Seal needed between a drone's motor pod and its flat cover; spray and hose water must not reach the electronics inside.

From the rotor's axis, with the arm toward −x: the pod's face is an 88 mm circle with a neck 58 mm wide, and the cover ends at x = −49.5. The room inside is an 83 mm circle with a bay 40 mm wide that reaches x = −46. Four screw bosses, 7 mm wide and round-ended, reach into the room. Their M3 screws lie at radius 39.5 on the diagonals. Each boss has a 5 mm land that stands 1 mm proud of the face, and the cover tightens on these lands.

The cover is opened for repairs and must seal again. It is thin sheet, so the seal may push only lightly. We need 1,600 a year.

The lands fix the gap at 1 mm whatever the screws do, so I only choose what fills it. Solid rubber would push too hard on a thin cover. A closed-cell EPDM sponge 1.5 mm thick is squeezed by a third, takes up small errors and soaks up no water.

The outline follows the cover outside and the room inside, which leaves a band 2.5 mm wide round the rim and 3.5 mm at the bay. At each screw the gasket forms an eye, 8.6 mm outside and 5.2 mm inside, which slips over the 5 mm land and holds the gasket in place while the cover goes on.

The eyes overhang the 7 mm bosses a little. Only 0.9 mm of squeezed sponge is left on their inner side, which is the narrowest point of the seal. The shape is laser cut from sheet, so it needs no die.

The model, in build123d:

```python
"""Pod gasket."""

import math
from build123d import *

ROTOR_R = 1300 / 2
OUTER_TUBE = (314, 600)
POD_D = 88
POD_WALL = 2.5
POD_NECK_W = 58
POD_NECK_X = OUTER_TUBE[1] - ROTOR_R
POD_ROOM_X, POD_ROOM_W = -46, 46
POD_SCREW_R = 39.5
POD_SCREW_ANGLES = (45, 135, 225, 315)
POD_GASKET_T = 1.5
POD_GASKET_EYE = (8.6, 5.2)
DRIVE_SCREW_R = 36.5
DRIVE_SCREW_ANGLES = (15, 105, 255)


def polar(radius, angles):
    return [(radius * math.cos(math.radians(a)), radius * math.sin(math.radians(a))) for a in angles]


POD_SCREWS = polar(POD_SCREW_R, POD_SCREW_ANGLES)


def pod_plan(end):
    """The round pod with its neck, out to x = end."""
    with BuildSketch() as sketch:
        Circle(POD_D / 2)
        Rectangle(-end, POD_NECK_W, align=(Align.MAX, Align.CENTER))
        fillet(sketch.vertices().filter_by_position(Axis.X, -POD_D / 2, -1), 10)
        fillet(sketch.vertices().group_by(Axis.X)[0], 3)
    return sketch.sketch


def pod_room(posts):
    """The room inside, less the cover's screw bosses. With posts, which the gasket doesn't need, also less a circuit board's posts deeper in the pod."""
    bosses = [(POD_SCREW_R, a) for a in POD_SCREW_ANGLES] + [(DRIVE_SCREW_R, a) for a in DRIVE_SCREW_ANGLES if posts]
    with BuildSketch() as sketch:
        Circle(POD_D / 2 - POD_WALL)
        Rectangle(-POD_ROOM_X, POD_ROOM_W - 6, align=(Align.MAX, Align.CENTER))
        with Locations([Rot(0, 0, a) * Pos(r + 5, 0) for r, a in bosses]):
            SlotCenterToCenter(10, 7, mode=Mode.SUBTRACT)
        offset(amount=-3.3)
        offset(amount=3.3)
    return sketch.sketch


with BuildPart() as part:
    with BuildSketch():
        add(pod_plan(POD_NECK_X + 0.5))
        add(pod_room(False), mode=Mode.SUBTRACT)
        with Locations(POD_SCREWS):
            Circle(POD_GASKET_EYE[0] / 2)
            Circle(POD_GASKET_EYE[1] / 2, mode=Mode.SUBTRACT)
    extrude(amount=POD_GASKET_T)

result = part.part
```
